Clamp a welding torch's round housing, Ø32 and 115 mm long, so that a fitter can take it out with one hex key. Origin is the torch axis at the housing's rim; y runs up along the axis, x toward the bracket. The rim, Ø38, should rest on your part, and a key 2.8 mm wide below it, on the −x side, must stop the housing from turning. Just below the housing a union nut, Ø34, holds the torch's neck.

The bracket has a flat face on the plane z = 0. Below y = −24 it lies wholly behind that plane; above, it also stands in front. Nowhere is it nearer than 24 mm to the axis. At x = 32 it carries M6 threads at y = −35 and −56, and 4 mm pins at y = −45 and −67. Pin distance may scatter by a few tenths.

Take 84 N on the contact tip, 275 mm below the rim, as the collision load. Spatter everywhere. 1,000 a year.

A split clamp grips the whole housing and opens with two screws. I mill it from 6061-T6, with a reamed 32 mm bore over the full 115 mm. The rim lets the housing out only upward, and the neck's nut does not pass the bore, so on this way out the neck must come off first, with a spanner. To take the torch out whole with one hex key, undo the two M6 screws and draw the holder off its pins with the torch in it.

The wall is 4 mm on the bracket side and at front and back, thin enough to close under the screws. Opposite the bracket the body grows to 27 mm from the axis for two M4 screws. The slit there is 3 mm wide, so it also takes the housing's key.

A lug 8 mm thick and 46 mm high reaches to x = 42 on the +z side of the bracket's face; the body itself ends at x = 20 and clears the bracket. A side push twists the lug with 84 × 0.23 = 19 N m, about 20 MPa.

The upper pin enters a reamed hole. The lower one enters a slot 4.02 mm wide with 0.5 mm of room each way, so it sets the angle without fighting the first. Tumbled, then powder coated with the bore, slit, pin hole, slot, threads, screw seats and the lug's face on the bracket masked: a coat of 0.06 to 0.1 mm there would keep out the housing and the pins.

CAD program (FreeCAD, mm):

```python
"""Torch holder."""

from math import cos, tan

import FreeCAD as App
import Part
from FreeCAD import Vector

PITCH = {4: 0.7}
CLEARANCE = {4: 4.5, 6: 6.6}
COUNTERBORE = {4: 8}
DOWEL_FLOAT, SLOT_PLAY = 0.5, 0.02  # the room of a dowel in its slot: each way along it, and across


def outline(corners, z=0):
    """A face through (u, v, corner radius)."""
    spots = [Vector(u, v, z) for u, v, r in corners]
    bends = []
    for k, (p, corner) in enumerate(zip(spots, corners)):
        r = corner[2]
        if not r:
            bends.append((p,))
            continue
        a = (p - spots[k - 1]).normalize()
        b = (spots[(k + 1) % len(spots)] - p).normalize()
        turn = a.getAngle(b)
        run = r * tan(turn / 2)
        middle = p + (b - a).normalize() * (r / cos(turn / 2) - r)
        bends.append((p - a * run, middle, p + b * run))
    edges = []
    for k, bend in enumerate(bends):
        if len(bend) > 1:
            edges.append(Part.Arc(*bend).toShape())
        edges.append(Part.LineSegment(bend[-1], bends[(k + 1) % len(bends)][0]).toShape())
    return Part.Face(Part.Wire(edges))


def rod(d, start, end, at):
    """An upright cylinder between two levels."""
    return Part.makeCylinder(d / 2, abs(end - start), Vector(at[0], at[1], min(start, end)))


def slot(d, start, end, at):
    """A slot along Y for a dowel that floats about this place."""
    x, y = at
    r, z = d / 2, min(start, end)
    low, high = y - DOWEL_FLOAT, y + DOWEL_FLOAT
    edges = [
        Part.LineSegment(Vector(x + r, low, z), Vector(x + r, high, z)).toShape(),
        Part.Arc(Vector(x + r, high, z), Vector(x, high + r, z), Vector(x - r, high, z)).toShape(),
        Part.LineSegment(Vector(x - r, high, z), Vector(x - r, low, z)).toShape(),
        Part.Arc(Vector(x - r, low, z), Vector(x, low - r, z), Vector(x + r, low, z)).toShape(),
    ]
    return Part.Face(Part.Wire(edges)).extrude(Vector(0, 0, abs(end - start)))


TORCH_DOWEL = (4, 12)
HOLDER_DOWELS = ((32, -45), (32, -67))
HOLDER_HOLES = ((32, -35), (32, -56))
HOLDER_HALF = 20
HOLDER_L = 115
HOLDER_LUG = 8
SENSOR_D = 32
CLAMP_D, CLAMP_LENGTH, CLAMP_HEAD, CLAMP_JOINT = 4, 20, 9, -1.5
CLAMP_SCREWS = ((-21, -22), (-21, -66))
HOLDER_BODY, HOLDER_EDGE = ((-27, 0, 7), (20, 0, 7), (20, -HOLDER_L, 7), (-20, -HOLDER_L, 7), (-27, -82, 60)), 3
# the lug reaches into the body
LUG = ((10, -15, 0), (20, -15, 0), (20, -27, 6.5), (42, -27, 4), (42, -73, 4), (20, -73, 6.5), (20, -85, 0), (10, -85, 0))

body = outline(HOLDER_BODY, -HOLDER_HALF).extrude(Vector(0, 0, 2 * HOLDER_HALF))
rims = [e for e in body.Edges if abs(e.CenterOfMass.z) > HOLDER_HALF - 1e-3]
body = body.makeFillet(HOLDER_EDGE, rims)
lug = outline(LUG).extrude(Vector(0, 0, HOLDER_LUG))
holder = body.fuse(lug).removeSplitter()

# torch bore
cuts = [Part.makeCylinder(SENSOR_D / 2, HOLDER_L, Vector(0, 0, 0), Vector(0, -1, 0))]

# bracket screw holes
cuts += [rod(CLEARANCE[6], HOLDER_LUG, 0, p) for p in HOLDER_HOLES]

# dowel hole and slot
cuts.append(rod(TORCH_DOWEL[0], HOLDER_LUG, -0.5, HOLDER_DOWELS[0]))
cuts.append(slot(TORCH_DOWEL[0] + SLOT_PLAY, HOLDER_LUG, -0.5, HOLDER_DOWELS[1]))

# clamp screw counterbores, holes and threads
thread_end = CLAMP_HEAD - (CLAMP_LENGTH + 1.5 * PITCH[CLAMP_D])
for p in CLAMP_SCREWS:
    cuts.append(rod(COUNTERBORE[CLAMP_D], HOLDER_HALF, CLAMP_HEAD, p))
    cuts.append(rod(CLEARANCE[CLAMP_D], CLAMP_HEAD, 0.5, p))
    cuts.append(rod(CLAMP_D, CLAMP_JOINT, thread_end, p))

# slit
cuts.append(Part.makeBox(15, HOLDER_L + 4, 3, Vector(-29, -HOLDER_L - 2, -1.5)))

for tool in cuts:
    holder = holder.cut(tool)

result = holder
Part.show(result)
```
